- Fixes and insulates the wire ends inside a mains plug before its soft outer body is moulded on.
- Datum: centre of the plug's mouth, z toward the cord.
- Three crimped pins leave a floor at z = 22, at (-6.5, -4), (6.5, -4) and (0, 4). Each has a 4 mm flange there and a 3 mm barrel ending at z = 30.
- Cores of 2.7 mm run from the barrels into a PVC jacket 8 mm across, which starts at z = 45.
- Two lugs stand behind the floor at y = ±8.45 and beyond, as far as z = 27.5. A latch box lies beyond y = -7.7. Both stay clear for the outer body.
- It backs the pins when the plug is pushed in, and passes a 100 N cord pull to the outer body.
- Needed: 200,000 a year.

PVC is the choice because it fuses to the jacket and to a PVC outer body. It is insert moulded round the crimped ends, against the floor, so it also backs the flanges.

The block is 23 x 13.2 mm from z = 22 to 32. That covers the barrels by about 1 mm and stays inside the lugs and latch box. The lugs bar a mould that opens up and down, so its halves close from the sides, between them.

A solid block would be 13 mm thick and slow to cool. A 2 mm slot from side to side, 13.5 mm long, parts earth from the live pair and leaves two halves of 5.6 mm. The outer body fills it later.

Toward the cord the block narrows to 13 x 11 mm at z = 44, then swells to 14.5 x 13 mm round the jacket. The outer body locks behind that swelling as well as fusing to it.

The model, in CadQuery:

```python
"""Plug inner mould."""

from math import cos, radians, sin, tan
import cadquery as cq

SOFT_DRAFT = 1
PIN_PITCH, EARTH_OFFSET = 13, 8
POLES = [(-PIN_PITCH / 2, -EARTH_OFFSET / 2), (PIN_PITCH / 2, -EARTH_OFFSET / 2), (0, EARTH_OFFSET / 2)]
SHROUD_L = 22
FLANGE_D, FLANGE_L, TUBE_END = 4, 1.2, 8  # the flange seats on the shroud's floor
TUBE_D, TUBE_DEPTH, TUBE_CRIMPED = 3.2, 5, 3  # the crimp barrel for 1.5 mm2
NOSE = (28, 20, 4)
PLUG_INNER = [(SHROUD_L, 23, 13.2, 1.2), (32, 23, 13.2, 1.2), (39, 14.5, 11.5, 3), (44, 13, 11, 3), (49, 14.5, 13, 3), (51.5, 9, 9, 4)]
PLUG_WEB = (2, 13.5)
CONNECTOR_END = 78
CORD_D = 8
CORE_D, CORE_LAY, JACKET_FROM = 2.7, 1.8, 45


def lofted(rows):
    """A body through rows, drafted for a mould that opens along x."""
    sections = []
    for z, w, h, r in rows:
        side = h / 2 - w / 2 * tan(radians(SOFT_DRAFT))
        points = [(0, h / 2), (-w / 2, side), (-w / 2, -side), (0, -h / 2), (w / 2, -side), (w / 2, side), (0, h / 2)]
        row = cq.Sketch().polygon(points).vertices(">X or <X").fillet(r)
        sections.append(row.moved(cq.Location(cq.Vector(0, 0, z))))
    return cq.Workplane("XY").placeSketch(*sections).loft(ruled=True)


def plug_blades():
    """The flanges and crimped tubes of the blades, with the conductors in them."""
    seats = cq.Workplane("XY", origin=(0, 0, SHROUD_L)).pushPoints(POLES)
    flanges = seats.circle(FLANGE_D / 2).extrude(FLANGE_L)
    tubes = seats.circle(TUBE_D / 2).extrude(TUBE_END - TUBE_DEPTH)
    barrels = seats.circle(TUBE_CRIMPED / 2).extrude(TUBE_END)  # the crimp's indents are drawn as an even squeeze
    return flanges.union(tubes).union(barrels)


def core(pole, lay):
    """One core, from its crimp to its place in the jacket's end."""
    crimp = (*pole, SHROUD_L + TUBE_END)
    in_jacket = (CORE_LAY * cos(radians(lay)), CORE_LAY * sin(radians(lay)), JACKET_FROM + 0.5)
    path = cq.Workplane("XY").spline([crimp, in_jacket], tangents=[(0, 0, 1), (0, 0, 1)], scale=False)
    return cq.Workplane("XY", origin=crimp).circle(CORE_D / 2).sweep(path)


def jacket():
    """The straight end of the jacket that lies in a mould."""
    return cq.Workplane("XY", origin=(0, 0, JACKET_FROM)).circle(CORD_D / 2).extrude(CONNECTOR_END)


def web(start, thickness, length):
    """A slot from side to side, which parts the earth's termination from the pair's."""
    return (
        cq.Workplane("YZ")
        .center(0, start)
        .slot2D(2 * length, thickness, 90)
        .extrude(NOSE[0] / 2, both=True, taper=-SOFT_DRAFT)
    )


inner = lofted(PLUG_INNER).cut(web(SHROUD_L, *PLUG_WEB)).cut(plug_blades())

# Line, neutral and earth fan out of the jacket's end
for pole, lay in zip(POLES, (210, 330, 90)):
    inner = inner.cut(core(pole, lay))

result = inner.cut(jacket())
```
